- The thumb pushes this button 7 mm along a slanted recess in a staple gun's side; it moves a catch inside the housing.
- Distances outward are from the tool's centre plane; distances along the slide are from the button's centre.
- Recess: about 8.1 mm wide at its floor, which is 9.5 mm out; its rim is 11.5 mm out. The button may stand up to 2 mm above the rim.
- A slot through the floor, 4.1 mm wide, leads inward.
- Catch: 15.2 mm thick, centred on the centre plane, with a through opening 3.86 mm square at both faces, from 0.67 to 4.53 mm along the slide, and 3.73 mm square in the middle.
- It goes in last, from outside, by a push, and must not pull out in use.
- Needed: 100,000 a year.

Fitting by one push from outside means a snap, so the button is acetal, which bends and slides well. It is injection moulded and parted along the stem, so that the barb draws from the mould.

The head is 7.5 mm across, which leaves about 0.3 mm beside it in the recess. It runs about 0.2 mm above the floor and stands 1.2 mm above the rim for the thumb.

The stem is 3.6 mm square where it fills the catch. Near the centre plane it forks into two prongs 1.2 mm thick. One is plain. The other has a barb 0.8 mm high, which hooks behind the catch's far face with 0.1 mm to spare. With the stem pushed to one side of the opening the barbed prong bends at most 4.4 − 3.73 = 0.67 mm to pass. Over 8.7 mm of length that strains it by 1.5 × 1.2 × 0.67/8.7² = 1.6%, a brief strain that acetal stands.

CAD program (FreeCAD, mm):

```python
"""Lock button."""

import math

import FreeCAD as App
import Part
from FreeCAD import Vector

HALF = 11.5
BUTTON_D = 7.5
RECESS_DEPTH = 2
BUTTON_Y = HALF - RECESS_DEPTH + 0.2
STEM_S, STEM_NECK, STEM_V, PRONG_T, SNAP_H = (0.8, 4.4), 2.4, 1.8, 1.2, 0.8  # the button's stem forks into a plain prong and a barbed one
CATCH_Y = 7.6

(s0, s1), r, y = STEM_S, BUTTON_D / 2, CATCH_Y + 0.1

profile = Part.makePolygon([
    Vector(0, 0.1 - BUTTON_Y, 0),
    Vector(r, -BUTTON_Y, 0),
    Vector(r, -BUTTON_Y - 2.8, 0),
    Vector(0, -BUTTON_Y - 3, 0),
    Vector(0, 0.1 - BUTTON_Y, 0),
])
button = Part.Face(profile).revolve(Vector(0, 0, 0), Vector(0, 1, 0), 360)
rim = [
    e for e in button.Edges
    if not e.Degenerated and isinstance(e.Curve, Part.Circle) and e.CenterOfMass.y < -BUTTON_Y - 1
]
button = button.makeFillet(1.2, rim)

# x, y and corner radius, counterclockwise
outline = [
    (s0, -BUTTON_Y - 0.5, 0),
    (s0 + STEM_NECK, -BUTTON_Y - 0.5, 0),
    (s0 + STEM_NECK, -y, 0),
    (s1, 1 - y, 0),
    (s1, y, 0),
    (s1 + SNAP_H, y, 0),
    (s1 + SNAP_H, y + 0.2, 0),
    (s1 - 0.1, y + 1.4, 0),
    (s1 - PRONG_T, y + 1.4, 0),
    (s1 - PRONG_T, -1, 0.5),
    (s0 + PRONG_T, -1, 0.5),
    (s0 + PRONG_T, y, 0),
    (s0, y, 0),
]
inset = STEM_V * math.tan(math.radians(1))
up = Vector(0, 0, STEM_V)


def inward(a, b):
    """Unit normal of the side from a to b, into the stem."""
    d = (b - a).normalize()
    return Vector(-d.y, d.x, 0)


points = [Vector(px, py, 0) for px, py, _ in outline]
count = len(points)
corners, faces, top = [], [], []

for i, p in enumerate(points):
    radius = outline[i][2]
    n = inward(points[i - 1], p)
    m = inward(p, points[(i + 1) % count])
    miter = (n + m) * (1 / (1 + n.dot(m)))
    if n.cross(m).z > 0:
        tip = p + miter * inset + up
        corners.append((p, tip, p, tip, []))
    else:
        # inner corners widen into cones as the sides lean in
        c = p - miter * radius
        low0, low1 = c + n * radius, c + m * radius
        high0 = c + n * (radius + inset) + up
        high1 = c + m * (radius + inset) + up
        middle = c + (n + m).normalize() * (radius + inset) + up
        slant = Part.LineSegment(low0, high0).toShape()
        faces.append(slant.revolve(c, Vector(0, 0, -1), math.degrees(n.getAngle(m))))
        arc = Part.Arc(high0, middle, high1).toShape()
        corners.append((low0, high0, low1, high1, [arc]))

for i in range(count):
    _, _, low0, high0, arcs = corners[i]
    low1, high1, _, _, _ = corners[(i + 1) % count]
    faces.append(Part.Face(Part.makePolygon([low0, low1, high1, high0, low0])))
    top += arcs + [Part.LineSegment(high0, high1).toShape()]

faces.append(Part.Face(Part.Wire(top)))
faces += [f.mirror(Vector(0, 0, 0), Vector(0, 0, 1)).Faces[0] for f in faces]
stem = Part.Solid(Part.Shell(faces))

result = button.fuse(stem)
Part.show(result)
```
